- Job: carry 8 W from a bare silicon die into the flat underside of an aluminium heat sink.
- Die: 11 mm square, flat, centred on the datum. It may reach about 100 °C.
- Round it, on the sink's underside, is a frame with a 12 mm square window on the same centre.
- Two springs press the sink down with 21.6 N in all; the die is the only stop.
- Height: up to 0.5 mm is free between die and sink.
- It is put on the sink before the sink meets the die, so it must stay there by itself.
- One per card, 100,000 a year.

Thickness matters most here, because the heat crosses only 121 mm² of die. A silicone-based phase-change film of 5 W/mK, 0.1 thick, gives 0.0001 / (5 × 0.000121) = 0.17 K/W, so 8 W costs 1.3 K. Filling the free 0.5 mm with the same material would cost 6.6 K. The film softens when hot, and the springs press it into the small gaps between the two faces.

It is 11.5 square. That overlaps the die by 0.25 a side, so a slightly misplaced pad still covers it, and leaves 0.25 to the frame's window. The 0.5 corner radii suit a steel-rule die cutting from the roll, and still cover the die's corners.

The part in CadQuery (millimetres):

```python
"""Thermal pad."""

import cadquery as cq

PAD, PAD_T, PAD_R = 11.5, 0.1, 0.5

result = (
    cq.Workplane("XY")
    .box(PAD, PAD, PAD_T, centered=(True, True, False))
    .edges("|Z")
    .fillet(PAD_R)
)
```
